Design the plate that joins a shoulder motor and its reducer to the side wall of a robot's turret. Two per robot, 800 a year.

Datum: the wall's outer face, z outward, all on one axis.
- Wall: round, 506 across, with a seat of 436, 9 deep, and 24 M16 threads on a 468 circle, the first at 7.5°.
- Reducer: its fixed carrier is 320 across, with its face at z = -4. It has 16 M16 threads at radius 140, at ±9° and ±27° from each quarter. An O-ring of 240 bore lies in that face, which is open inside 232. It needs grease from outside. Its case, 420 across, turns in the wall's bore of 428, and the gap is open to the washing.
- Motor: 220 square, pilot 200, four M12 on a 235 circle, the first at 45°, face at z = 22.
- Hood over the motor: three M8 on the 468 circle, at 0°, 90° and 180°. Its open side is at 270°.

The plate passes 22,500 N m at peak from carrier to wall. It is fitted with a hoist. The outside is washed with salt water.

Torque goes from one bolt circle to another through a flat disc, so plate is the natural stock: S355, plasma-cut, ground flat, then milled. The disc is 500 across and 22 thick. A spigot of 435.9, 7.5 long, centres it in the wall.

The carrier sits in a recess of 320, 3.5 deep, and the motor's pilot in a through bore of 200. Both are milled in one set-up with the spigot, so motor and reducer share an axis.

Friction carries the torque. At the carrier each of the 16 screws has to hold 22,500 / (0.14 × 16) = 10 kN. An M16 of class 12.9 clamps with over 100 kN, which holds 15 kN at a friction of 0.15. The heads stand along the motor's four sides and clear them by nearly 3.

Grease enters by an M10×1 port at radius 120. A pocket from behind, at radius 113, leads it inside the O-ring. Four M10 threads on a 370 circle take lifting eyes. They go right through the plate and can stay open: they end beside the carrier, where salt water comes in anyway by the gap of (428 - 420) / 2 = 4 round the reducer's case. The reducer has its own seals.

The outside is painted against the salt water, and so is the ring behind, between carrier and wall. The clamped faces, the spigot's rim, the recess, the bore and the seats under the screw heads stay bare.

CAD program (CadQuery, mm):

```python
"""Motor plate."""

import math
import cadquery as cq

PITCH = {8: 1.25, 10: 1.5, 12: 1.75, 16: 2}
CLEAR = {8: 9, 10: 11, 12: 13.5, 16: 17.5}
LEAD_IN = 1
EDGE_BREAK = 1
SLIP = 0.04  # goes onto the bore for the motor's pilot
PILOT_PLAY = 0.12  # comes off the large pilots


def polar(radius, angle):
    return radius * math.cos(math.radians(angle)), radius * math.sin(math.radians(angle))


def circle_of(count, diameter, first=0, without=()):
    return [polar(diameter / 2, first + 360 * k / count) for k in range(count) if k not in without]


MOTOR_PILOT, MOTOR_CIRCLE = 200, 235

CHEEK_SEAT = 436
PLATE_D, MOTOR_PLATE_T, PLATE_SPIGOT, CARRIER_D, CARRIER_Z = 500, 22, 7.5, 320, -4
PLATE_BOLTS = circle_of(24, 468, 7.5)
CARRIER_BOLTS = [polar(140, side + angle) for side in range(0, 360, 90) for angle in (-27, -9, 9, 27)]  # four along each side of the motor
PLATE_PORT = (0, -120)  # grease inlet, under the hood's open side
PLATE_PORT_WAY = (0, -113)  # leads it inside the O-ring
HOOD_SCREWS = circle_of(4, 468, without=(3,))
PLATE_JACKS = circle_of(4, 370, 45)  # lifting threads


def spin(profile):
    """Revolves a profile of (radius, place along the axis)."""
    return cq.Workplane("XZ").polyline(profile).close().revolve(360, (0, 0, 0), (0, 1, 0))


def tapped(m, thread, depth, pitch):
    """A blind tapped hole down from the origin, with the drill's point."""
    r = round(m - pitch, 1) / 2
    return spin([(0, 0), (m / 2, 0), (m / 2, -thread), (r, -thread), (r, -depth), (0, -depth - 0.6 * r)])


# Plate with its spigot, carrier seat and motor pilot bore
r = (CHEEK_SEAT - PILOT_PLAY) / 2
seat_r = CARRIER_D / 2
pilot_r = (MOTOR_PILOT + SLIP) / 2
motor_plate = spin([
    (pilot_r, MOTOR_PLATE_T),
    (PLATE_D / 2 - EDGE_BREAK, MOTOR_PLATE_T),
    (PLATE_D / 2, MOTOR_PLATE_T - EDGE_BREAK),
    (PLATE_D / 2, EDGE_BREAK),
    (PLATE_D / 2 - EDGE_BREAK, 0),
    (r, 0),
    (r, LEAD_IN - PLATE_SPIGOT),
    (r - LEAD_IN, -PLATE_SPIGOT),
    (seat_r + LEAD_IN, -PLATE_SPIGOT),
    (seat_r, LEAD_IN - PLATE_SPIGOT),
    (seat_r, CARRIER_Z),
    (pilot_r + LEAD_IN, CARRIER_Z),
    (pilot_r, CARRIER_Z + LEAD_IN),
])

# Through holes
motor_plate = (
    motor_plate.copyWorkplane(cq.Workplane("XY", origin=(0, 0, MOTOR_PLATE_T)))
    .pushPoints(PLATE_BOLTS + CARRIER_BOLTS).hole(CLEAR[16])
    .pushPoints(PLATE_JACKS).hole(10)
    .pushPoints(HOOD_SCREWS).hole(8)
)

# Blind threads for the motor
motor_thread = tapped(12, 18, 21, PITCH[12])
for x, y in circle_of(4, MOTOR_CIRCLE, 45):
    motor_plate = motor_plate.cut(motor_thread.translate((x, y, MOTOR_PLATE_T)))

# Grease inlet and its way to the carrier side
port = tapped(10, 10, 17, 1).translate((*PLATE_PORT, MOTOR_PLATE_T))
port_way = spin([(0, 0), (6, 0), (6, 14), (0, 14 + 0.6 * 6)]).translate((*PLATE_PORT_WAY, CARRIER_Z))
motor_plate = motor_plate.cut(port).cut(port_way)

result = motor_plate
```
